One body has to keep a 230 V stator dry and give a pump its wet side. It works under water, at up to 0.2 bar; 12,000 a year.

Datum: rotor axis, and the open underside, which a lid closes before the stator is potted in epoxy.
- Stator stack: 52 wide, from 15 before the axis to 76.5 behind it, at heights 12.5 to 44.5, with a 27.8 bore round the rotor.
- Coils: 68.4 wide, 21.5 to 59.5 behind the axis, heights 4.3 to 52.7.
- Circuit board: upright, 54 wide, 32 before the axis, up to 51.5.
- Rotor: 22 across, level with the stack, running in water. Its shaft stands in a rubber bush, 9 across, with its closed end at 3.
- Impeller: vanes 36 across, heights 64.5 to 77.5. Under them a skirt, 20.4 across, reaches down into the rotor's room to 47.
- Cover: on top, at 82.5, sealed by an O-ring 54 x 2, to come off by hand.
- Outlet: G1 male, axis at 67.5, face 47 out, square to the stator's length.

The pump's water and the winding are parted by a single moulded wall, with no joint between them. The rotor runs in a closed well that hangs from the deck into the stator's bore. The well is 23.6 mm inside, 0.8 mm clear of the rotor all round. Its wall is only 1.3 mm, so that it fits the 27.8 mm bore with its draft.

PBT-GF30 V0 is flame-retardant, and the epoxy bonds to it. The box round the stator has 2.5 mm walls and opens toward its foot with 0.6° of draft. It is 62 mm wide at the board and steps out to 76 mm at the coils.

Above the deck a 61 mm collar holds the 55 mm impeller chamber and the O-ring's seat. Two lugs on it take a twist-on cover, against 0.02 MPa x 2,624 mm² = 52 N. The outlet's bore widens from 21.6 to 25.6 mm, so its core draws outward.

CAD program (build123d, mm):

```python
"""Motor housing. The rotor's axis is z, and z = 0 lies 2.5 above the open underside, so heights from there are z + 2.5."""

import math
from build123d import *

DRAFT = 0.6                     # ribs and bores
SHOULDER_DRAFT = 4              # slopes of the top of the pad under the outlet
PUMP_WALL, PUMP_EDGE_R = 2.5, 7
MOTOR_NOSE, MOTOR_NOSE_W, MOTOR_SHOULDER, MOTOR_TAIL, MOTOR_W, DECK = -38, 62, 18.5, 81, 76, 53.5
MOTOR_FOOT = -2.5
VOLUTE_D, COLLAR_D, COLLAR_Z, SEAL_D, SEAL_DEPTH = 55, 61, 80, 57.8, 2.5
OUTLET_Z, OUTLET_BORE, OUTLET_MOUTH, OUTLET_END = 65, 21.6, 25.6, 47
G1_D = 33.25
G1_L = 12
ROTOR_WELL_D, ROTOR_WELL_WALL, ROTOR_WELL_Z = 23.6, 1.3, 6
LUG_OUT = 3
LUG_T = 3.5
LUG_W = 13
STACK_Z, LAMINATION_T, LAMINATIONS = 10, 0.5, 64
STACK_H = LAMINATION_T * LAMINATIONS
LEG_W = 17
LEG_GAP = 18
YOKE_X = 59.5
BOARD_X = -32
BOARD_Z = 32
BOARD_W = 54
BOARD_T = 1.6
SHAFT_Z = 2
BUSH_D = 9
BUSH_END = 1.5


def tan(degrees):
    return math.tan(math.radians(degrees))


def profile(points, plane=Plane.XZ):
    """A closed outline of straight lines."""
    with BuildSketch(plane) as sketch:
        with BuildLine():
            Polyline(*points, close=True)
        make_face()
    return sketch.sketch


def shoulder(width):
    """How far a drafted shoulder of that width rises."""
    return width * tan(SHOULDER_DRAFT)


def rib(x0, x1, y0, y1, root, tip, draft=DRAFT):
    """An upright block of these sizes at its tip, which grows by its draft toward its root."""
    with BuildPart() as block:
        for z, grow in ((root, 2 * abs(tip - root) * tan(draft)), (tip, 0)):
            with BuildSketch(Plane.XY.offset(z)):
                with Locations(((x0 + x1) / 2, (y0 + y1) / 2)):
                    Rectangle(abs(x1 - x0) + grow, abs(y1 - y0) + grow)
        loft(ruled=True)
    return block.part


def cone(d0, z0, d1, z1, at=Plane.XY):
    """A drafted pin or bore along the plane's z."""
    with BuildPart() as pin:
        revolve(profile([(0, z0), (d0 / 2, z0), (d1 / 2, z1), (0, z1)]), Axis.Z)
    return at * pin.part


def along_y(z):
    """The plane whose z runs along +y at that height."""
    return Plane((0, 0, z), x_dir=(1, 0, 0), z_dir=(0, 1, 0))


def motor_plan(z, inset):
    grow = (DECK - z) * tan(DRAFT) - inset
    half = [(MOTOR_NOSE - grow, MOTOR_NOSE_W / 2 + grow), (MOTOR_SHOULDER - grow, MOTOR_NOSE_W / 2 + grow), (MOTOR_SHOULDER - grow, MOTOR_W / 2 + grow), (MOTOR_TAIL + grow, MOTOR_W / 2 + grow)]
    with BuildSketch(Plane.XY.offset(z)) as plan:
        Polygon(*[(x, -y) for x, y in half], *half[::-1], align=None)
        ends = plan.vertices().group_by(Axis.X)
        fillet(ends[0] + ends[-1], PUMP_EDGE_R - inset)
        fillet(plan.vertices().filter_by(lambda v: abs(v.X - half[1][0]) < 0.1), 1.5)
    return plan.sketch


def motor_form(inset):
    """The motor's box, solid, that far inside its skin. It is open at its foot, where the lid goes."""
    with BuildPart() as form:
        loft([motor_plan(MOTOR_FOOT - inset, inset), motor_plan(DECK - inset, inset)], ruled=True)
    return form.part


def rotor_well(grow, top):
    """The wet well of the rotor, with the cup for the lower bush; grown by a wall, it is its dry side."""
    r, floor = ROTOR_WELL_D / 2 + grow, ROTOR_WELL_Z - grow
    cup = SHAFT_Z - BUSH_END - grow * BUSH_END / ROTOR_WELL_WALL
    with BuildPart() as well:
        revolve(profile([(0, cup), (BUSH_D / 2 - 0.1 + grow, cup), (BUSH_D / 2 + grow, floor), (r, floor), (r + (top - floor) * tan(DRAFT), top), (0, top)]), Axis.Z)
    return well.part


def motor_room():
    with BuildPart() as room:
        add(motor_form(PUMP_WALL))
        add(rotor_well(ROTOR_WELL_WALL, DECK), mode=Mode.SUBTRACT)
        for s in (-1, 1):
            # ribs that the stack lies against, and the guides of the board
            add(rib(-3, -1.4, s * (LEG_GAP / 2 + LEG_W - 7), s * MOTOR_NOSE_W / 2, DECK, STACK_Z + STACK_H), mode=Mode.SUBTRACT)
            add(rib(YOKE_X + 8, YOKE_X + 9.6, s * LEG_GAP, s * MOTOR_W / 2, DECK, STACK_Z + STACK_H), mode=Mode.SUBTRACT)
            for x in (BOARD_X - 1.9, BOARD_X + BOARD_T + 0.5):
                add(rib(x, x + 1.4, s * (BOARD_W / 2 - 1.2), s * MOTOR_NOSE_W / 2, DECK, BOARD_Z), mode=Mode.SUBTRACT)
    return room.part


PAD_W, PAD_Z, PAD_DRAFT = OUTLET_BORE + 2 * PUMP_WALL + 2.2, DECK + 0.1, 3


def outlet_bore():
    return cone(OUTLET_BORE, VOLUTE_D / 2 - 6, OUTLET_MOUTH, OUTLET_END, along_y(OUTLET_Z))


with BuildPart() as housing:
    add(motor_form(0))
    add(cone(COLLAR_D + 0.6, DECK - 1, COLLAR_D, COLLAR_Z))
    # outlet with its G1 thread, and the pad under it
    neck = OUTLET_END - G1_L - 1
    with BuildPart(mode=Mode.PRIVATE) as spigot:
        revolve(profile([(0, 20), (OUTLET_BORE / 2 + PUMP_WALL, 20), (OUTLET_BORE / 2 + PUMP_WALL + 1, neck - 1), (G1_D / 2, neck), (G1_D / 2, OUTLET_END - 1), (G1_D / 2 - 1, OUTLET_END), (0, OUTLET_END)]), Axis.Z)
    add(along_y(OUTLET_Z) * spigot.part)
    face = MOTOR_NOSE_W / 2 + (DECK - MOTOR_FOOT) * tan(DRAFT) + 0.2
    pad = extrude(profile([(22, MOTOR_FOOT), (face, MOTOR_FOOT), (face + OUTLET_Z * tan(DRAFT), OUTLET_Z), (22, OUTLET_Z)], Plane.YZ), PAD_W, both=True, mode=Mode.PRIVATE)
    foot = PAD_W / 2 + (PAD_Z - MOTOR_FOOT) * tan(PAD_DRAFT)
    gable = profile([(-foot, MOTOR_FOOT), (foot, MOTOR_FOOT), (PAD_W / 2, PAD_Z), (0, PAD_Z + shoulder(PAD_W / 2)), (-PAD_W / 2, PAD_Z)])
    add(pad & extrude(gable, OUTLET_END, both=True, mode=Mode.PRIVATE))
    # lugs of the twist lock
    with BuildSketch(Plane.XY.offset(COLLAR_Z - LUG_T)):
        Circle(COLLAR_D / 2 + LUG_OUT)
        Rectangle(2 * COLLAR_D, LUG_W, mode=Mode.INTERSECT)
    extrude(amount=LUG_T - 0.5)
    add(motor_room(), mode=Mode.SUBTRACT)
    # impeller chamber, the O-ring's seat and the rotor's well
    revolve(profile([(0, DECK), (VOLUTE_D / 2 - 0.3, DECK), (VOLUTE_D / 2, COLLAR_Z - SEAL_DEPTH), (SEAL_D / 2, COLLAR_Z - SEAL_DEPTH), (SEAL_D / 2, COLLAR_Z - 0.4), (SEAL_D / 2 + 0.3, COLLAR_Z), (0, COLLAR_Z)]), Axis.Z, mode=Mode.SUBTRACT)
    add(rotor_well(0, DECK), mode=Mode.SUBTRACT)
    add(outlet_bore(), mode=Mode.SUBTRACT)

result = housing.part
```
